This arm trails behind a hinge and carries a floor squeegee. From the hinge axis, measured rearward and up: the hinge is a 10 mm pin through a yoke 40 mm wide that reaches 18 mm back and 17 mm down; flanged bushes for 12 mm seats run on it, with a flange and a shim of 1 mm each and 0.2 mm of play a side. A bearing block, 44.4 mm wide and 40 mm long, starts 98 mm back and lies between 22 mm below and 23 mm above. It is held by M6 screws from both sides at 107 and 129 mm back, 13 mm up, and must tilt about 4 degrees each way for adjustment. The squeegee's upright plate, 100 mm wide, stands 1.2 mm behind the block and tilts with it; it reaches 33 mm below the hinge, where it bends rearward with an outer radius of 10.8 mm. A 3 mm lifting rope is fastened 79 mm back. The squeegee, about 60 N, hangs some 180 mm back; a snag pulls with 600 N. Slurry splashes everything. 300 a year.

The arm has to hold yoke and block between two cheeks and stay open above for the rope. I bend it as an upward channel from 4.76 mm sheet, 44.4 mm wide inside. Its bends have a 6 mm inner radius, so I take S355MC, the cold-forming grade.

Strength is ample: ahead of each bush seat 7 mm of cheek remain, and a snag shears them with 600 / (4 × 7 × 4.76) = 4.5 MPa. The thickness gives the bushes a proper seat. The seats are reamed in line after bending.

The floor lies 28 mm below the hinge, 11 mm under the yoke, so the arm can lift without touching it.

For the tilt, each cheek has a plain 6.6 mm hole at 129 mm and an upright slot at 107 mm that gives 1.5 mm each way. Over 22 mm that is 3.9 degrees. The block has 6.5 mm of air beneath its middle, but its side edges stand only 0.5 mm above the bends.

With the block's front fully down, its front end sinks 2.1 mm, and square lower side edges would bite 0.2 mm into each bend. I ask the block's designer for 2 mm chamfers along these two edges; the full tilt this way depends on them. The chamfers' upper edges then stay 0.5 + 2 - 2.1 = 0.4 mm above the bends.

With the block's front up, the foot of the squeegee's plate swings towards the arm. The arm therefore ends 135.5 mm behind the hinge, 2.5 mm short of the block's rear. If it were 2 mm longer, the plate would meet it at 2.7 degrees and overlap it by 0.8 mm at 3.9; so 1.2 mm of air remain. Behind the rear screw holes 3.2 mm of steel are left. Should the screws slip, a snag shears them with 600 / (4 × 3.2 × 4.76) = 9.8 MPa, which is still little.

The rope goes through a 4.5 mm hole in the floor. Zinc plating covers the arm, with the seats masked.

CAD program (CadQuery, mm):

```python
"""Squeegee arm. y runs rearward and z up; the hinge axis lies at y = 149, z = 88."""

import cadquery as cq

PLATE = 4.76
BEND_R = {PLATE: 6}
PRESS = 0.02
CLEAR = {4: 4.5, 6: 6.6}
SHIM_T = 1
BUSH_D = 12
BUSH_FLANGE = 1
END_PLAY = 0.2
KING_Y = 115
YOKE_W = 40
YOKE_REACH = 34
ARM_PIVOT = (0, KING_Y + YOKE_REACH, 88)
ARM_IN = YOKE_W / 2 + END_PLAY + SHIM_T + BUSH_FLANGE
ROPE_HOLE_Y = 228
ROLL_Y = 247
ROLL_L = 40
ROLL_BLOCK_Z = (66, 111)
PITCH_SCREW_Y, PITCH_SCREW_Z, PITCH_SET = (256, 278), 101, 1.5  # slots set the bar's pitch by 4 degrees each way
BLADE_H = 50
SQUEEGEE_TOP = BLADE_H + PLATE

half, z0, (_, y, z), end, top = ARM_IN + PLATE, SQUEEGEE_TOP, ARM_PIVOT, ROLL_Y + ROLL_L - 2.5, ROLL_BLOCK_Z[1]  # it ends short of the block, clear of the squeegee's plate at full tilt
length = end - (y - 13)

inside = (
    cq.Workplane("XY", origin=(0, y - 13, z0 + PLATE))
    .box(2 * ARM_IN, length, top - z0 - PLATE, centered=(True, False, False))
    .edges("|Y and <Z")
    .fillet(BEND_R[PLATE])
)
channel = (
    cq.Workplane("XY", origin=(0, y - 13, z0))
    .box(2 * half, length, top - z0, centered=(True, False, False))
    .edges("|Y and <Z")
    .fillet(BEND_R[PLATE] + PLATE)
    .cut(inside)
)

side = (
    cq.Workplane("YZ")
    .moveTo(y - 13, z0)
    .lineTo(end, z0)
    .lineTo(end, top - 6)
    .tangentArcPoint((end - 6, top), relative=False)
    .lineTo(ROLL_Y, top)
    .lineTo(ROLL_Y - 30, z + 13)
    .lineTo(y, z + 13)
    .tangentArcPoint((y - 13, z), relative=False)
    .close()
    .extrude(half, both=True)
)

pivot_holes = cq.Workplane("YZ").center(y, z).circle((BUSH_D - PRESS) / 2).extrude(half, both=True)
pitch_slots = (
    cq.Workplane("YZ")
    .center(PITCH_SCREW_Y[0], PITCH_SCREW_Z)
    .slot2D(CLEAR[6] + 2 * PITCH_SET, CLEAR[6], 90)
    .extrude(half, both=True)
)
pitch_holes = (
    cq.Workplane("YZ")
    .center(PITCH_SCREW_Y[1], PITCH_SCREW_Z)
    .circle(CLEAR[6] / 2)
    .extrude(half, both=True)
)
# for the lifting rope
rope_hole = cq.Workplane("XY", origin=(0, ROPE_HOLE_Y, z0)).circle(CLEAR[4] / 2).extrude(PLATE)

arm = (
    channel.intersect(side)
    .cut(pivot_holes)
    .cut(pitch_slots)
    .cut(pitch_holes)
    .cut(rope_hole)
)

result = arm
```
